- Ends an ultra-high-vacuum pipe, leaving its bore open, and seals it to any CF40 flange. Datum: mating face and axis.
- Standard interface: 69.3 mm across, 12.7 thick; six 6.7 mm holes on 58.7; recess 48.3 (+0.05); knife tip on 41.9, 0.65 under the face; flank falling outward at 20 degrees.
- Copper gasket: 48.15 mm across, reaching 1.0 under the face when bolted up. Helium must reach its outside.
- Pipe: 38.1 mm outside, 34.9 inside, entering from the back, its end 5.3 under the face and chamfered 0.2 on the outer edge. The joint is permanent and vacuum-tight, with no gas pocket open to the vacuum.
- Loads: 46 kN to seat the gasket; 30 Nm of bending from the pipe; bakes at 450 °C.
- Tooling: no face-grooving tool; the nearest is a 2 mm micro boring bar cutting on its end.
- 2,000 a year.

The seal depends on the knife tip's depth under the face, so both are turned in one chucking from 304 bar, which welds cleanly and is harder than copper. The tip has a 0.1 mm land for gauging.

The flank can't run right into the recess wall, because the micro bar's end needs room. It stops in a flat 1.5 mm under the face and about 0.7 wide, 0.5 clear of the gasket.

From behind, a 38.3 mm socket takes the pipe down to a ledge at 5.3 mm. The ledge's bore is 34.9, flush with the pipe, and the seam is TIG welded through the mouth, so the socket gap stays on the air side. The socket's outer end opens to 40 mm through a cone that leads the pipe in.

Two opposite grooves, 1.6 mm wide and deepening from 0.8 to 2 mm at the rim, carry helium to the gasket. They lie midway between holes, away from the 1.85 mm walls beside the recess.

The part in CadQuery (millimetres):

```python
"""Fixed flange."""

from math import radians, tan
import cadquery as cq

FLANGE_D = 69.3
FLANGE_T = 12.7
RECESS_D = 48.3         # centres the copper gasket and stops its flow
KNIFE_D = 41.9
KNIFE_DEPTH = 0.65      # tip under the face
KNIFE_LAND = 0.1        # flat on the tip, on which its depth is gauged
STEP_D, FLANK_D = KNIFE_D - KNIFE_LAND, KNIFE_D + KNIFE_LAND
KNIFE_ANGLE = 20        # sealing flank, falling outward
FLOOR_DEPTH = 1.2       # flat inside the knife edge
BORE_D = 34.9
BOLT_CIRCLE = 58.7
BOLTS = 6
BOLT_START = 180 / BOLTS    # the leak grooves lie midway between holes
BOLT_HOLE_D = 6.7       # clears M6 and 1/4-28
RIM_CHAMFER = 0.7
EDGE_BREAK = 0.2        # bolt holes, recess, bore mouth, relief
ROOT_R = 0.3            # turned inside corners
FOOT_DEPTH = 1.5        # the flank ends in a flat at the wall, 0.5 clear of the gasket
FOOT_D = FLANK_D + 2 * (FOOT_DEPTH - KNIFE_DEPTH) / tan(radians(KNIFE_ANGLE))
FOOT_R = 0.1            # between that flat and the wall
GROOVE_W = 1.6
GROOVE_AT_RECESS = 0.8
FLANGE_GROOVE_AT_RIM = 2
SETBACK = 5.3           # tube end under the face
SOCKET_D = 38.3
RELIEF_D = 40           # open gap round the tube behind the fixed flange
RELIEF_DEPTH = 2


def flank_z(d):
    """Height of the sealing flank at a diameter."""
    return -KNIFE_DEPTH - (d - FLANK_D) / 2 * tan(radians(KNIFE_ANGLE))


def groove_z(r, at_rim):
    """Height of a leak groove's floor at a radius."""
    return -GROOVE_AT_RECESS - (at_rim - GROOVE_AT_RECESS) * (2 * r - RECESS_D) / (FLANGE_D - RECESS_D)


def socket_to_flank(d):
    """Section from the tube socket's bottom through the bore and over the knife edge, out to a diameter."""
    return [(SOCKET_D / 2, -SETBACK), (BORE_D / 2, -SETBACK), (BORE_D / 2, -FLOOR_DEPTH),
            (STEP_D / 2, -FLOOR_DEPTH), (STEP_D / 2, -KNIFE_DEPTH), (FLANK_D / 2, -KNIFE_DEPTH), (d / 2, flank_z(d))]


def corner(d, z):
    """The corner of a section at a diameter and height."""
    return cq.selectors.NearestToPointSelector((d / 2, z, 0))


def bolt_disc(section, groove_at_rim):
    """A section revolved, with the bolt holes and two opposite leak grooves."""
    inner, outer = RECESS_D / 2 - 1, FLANGE_D / 2 + 1
    disc = cq.Workplane("XZ").placeSketch(section).revolve(360, (0, 0, 0), (0, 1, 0))
    disc = (
        disc.copyWorkplane(cq.Workplane("XY"))
        .polarArray(BOLT_CIRCLE / 2, BOLT_START, 360, BOLTS)
        .hole(BOLT_HOLE_D)
    )
    disc = (
        disc.edges("%CIRCLE")
        .filter(lambda e: abs(e.radius() - BOLT_HOLE_D / 2) < 1e-3)
        .chamfer(EDGE_BREAK)
    )
    groove = (
        cq.Workplane("XZ")
        .polyline([(inner, groove_z(inner, groove_at_rim)), (outer, groove_z(outer, groove_at_rim)),
                   (outer, 0), (inner, 0)])
        .close()
        .extrude(GROOVE_W / 2, both=True)
    )
    return disc.cut(groove).cut(groove.mirror("YZ"))


relief_z = RELIEF_DEPTH - FLANGE_T
points = [*socket_to_flank(FOOT_D), (RECESS_D / 2, -FOOT_DEPTH), (RECESS_D / 2, 0), (FLANGE_D / 2, 0),
          (FLANGE_D / 2, -FLANGE_T), (RELIEF_D / 2, -FLANGE_T), (RELIEF_D / 2, relief_z),
          (SOCKET_D / 2, relief_z + (RELIEF_D - SOCKET_D) / 2)]
section = (
    cq.Sketch()
    .polygon([*points, points[0]])
    .vertices(">X")
    .chamfer(RIM_CHAMFER)
    .reset()
    .vertices(corner(RECESS_D, 0) + corner(BORE_D, -FLOOR_DEPTH) + corner(RELIEF_D, -FLANGE_T))
    .chamfer(EDGE_BREAK)
    .reset()
    .vertices(corner(STEP_D, -FLOOR_DEPTH) + corner(SOCKET_D, -SETBACK))
    .fillet(ROOT_R)
    .reset()
    .vertices(corner(RECESS_D, -FOOT_DEPTH))
    .fillet(FOOT_R)
    .reset()
)

result = bolt_disc(section, FLANGE_GROOVE_AT_RIM)
```
